In a rotary water joint a lip seal sits just behind a ball bearing, and two things go wrong there. Pressure pushes the seal into the bearing, and any leak runs straight into the balls. I want one small part between them that prevents both.

Everything is on a 15 mm shaft. Datum is the bearing's face. The bearing is 28 mm outside; its inner ring turns and is 19.2 mm across. It sits in a 28 mm bore that ends in a shoulder 3.5 mm from the datum. The seal, 15 × 24 mm, begins there. The shaft lies level. A 2.5 mm drain hole leads out of the bore 1.4 mm from the datum, in one direction only: down, about 30° off plumb.

At the pump's cut-off the seal pushes with 110 N. The water carries shampoo. Each machine has two such places, so 1,200 a year.

The push has to reach the bearing's outer ring without touching the inner one. A stepped ring turned from brass does that and stands soapy water.

On the seal's side is a 1 mm web, 27.9 mm outside, with a 16.5 mm bore that clears the shaft. It backs the seal. On the bearing's side only a rim remains, 25.5 to 27 mm across and 2.5 mm high. It stays 3.15 mm away from the inner ring, and its whole face bears on the outer one. In a sealed bearing of this size the outer ring's face begins at about 25 mm. A rim of 22 to 26 mm would bear with only 40 mm² at its outer edge, and the rest would lie over the bearing's own seal, which it might press on. 110 N on the 62 mm² that bear is 1.8 MPa. The web, reckoned as a strip that overhangs the rim with the whole push at its inner edge, sees about 37 MPa at most, which brass carries easily.

A leak collects inside the rim. Six 1.5 mm radial holes, 1.4 mm from the bearing, let it out into the 0.5 mm channel between rim and bore. The channel runs all round and leads to the drain hole, so it doesn't matter how the ring is turned when it is fitted. At worst the lowest two holes sit at 30° to either side of the bottom. Water then stands 1.4 mm deep inside the rim before it gets out, which is still 1.8 mm below the inner ring. With only four holes, at 45°, it would stand 3.2 mm deep and touch the inner ring, where it can get into the bearing.

The model, in build123d:

```python
"""Backing ring. Backs a water seal, and leads its 110 N to the bearing's outer ring; its holes drain to the weep hole."""

import math
from collections import namedtuple
from build123d import *

SMALL_BEARING = (12, 17.1, 28, 8)
ARCH_BEARING = (15, 19.2, 28, 7)
PILOT_L = 2
BACKING_T = 3.5
UP = (Align.CENTER, Align.CENTER, Align.MIN)
Bore = namedtuple("Bore", "at along d depth pitch blind sink", defaults=(0, False, 0))  # a drilled hole: tapped if it has a pitch, countersunk to sink


def facing(at, z, x=None):
    """The place at a point whose Z looks along z."""
    return Plane(Vector(at), x_dir=x, z_dir=z).location


def drill(bores):
    for bore in bores:
        with Locations(facing(bore.at, bore.along)):
            Cylinder(bore.d / 2, bore.depth, align=UP, mode=Mode.SUBTRACT)
            if bore.blind:
                Cylinder((bore.d - bore.pitch) / 2, bore.depth + 2 * bore.pitch, align=UP, mode=Mode.SUBTRACT)
            if bore.sink:
                Cone(bore.sink / 2, bore.d / 2, (bore.sink - bore.d) / 2, align=UP, mode=Mode.SUBTRACT)


def ring_of(diameter, count=3, first=0):
    return [(diameter / 2 * math.cos(math.radians(first + 360 * k / count)), diameter / 2 * math.sin(math.radians(first + 360 * k / count))) for k in range(count)]


def turned(profile):
    """The half section of a round piece, from (diameter, z) corners."""
    with BuildSketch(Plane.XZ) as half:
        Polygon(*[(d / 2, z) for d, z in profile], align=None)
    return half.sketch


SEAT_D, SEAT_L = SMALL_BEARING[2:]
SWIVEL_SEAT = PILOT_L + ARCH_BEARING[3]
WEEP_Z = SWIVEL_SEAT + 1.4
BACKING_DS, BACKING_WEB = (16.5, 25.5, 27, SEAT_D - 0.1), 1  # bore, recess, rim, land; the rim stands clear of the bearing's own seal
BACKING_PROFILE = [(BACKING_DS[1], 0), (BACKING_DS[2], 0), (BACKING_DS[2], BACKING_T - BACKING_WEB), (BACKING_DS[3], BACKING_T - BACKING_WEB), (BACKING_DS[3], BACKING_T), (BACKING_DS[0], BACKING_T),
                   (BACKING_DS[0], BACKING_T - BACKING_WEB), (BACKING_DS[1], BACKING_T - BACKING_WEB)]
BACKING_HOLES = [Bore((x, y, WEEP_Z - SWIVEL_SEAT), -Vector(x, y).normalized(), 1.5, 2.2) for x, y in ring_of(BACKING_DS[2], 6)]  # six keep the water below the inner ring, however the ring is turned

with BuildPart() as backing:
    revolve(turned(BACKING_PROFILE), Axis.Z)
    drill(BACKING_HOLES)

result = backing.part
```
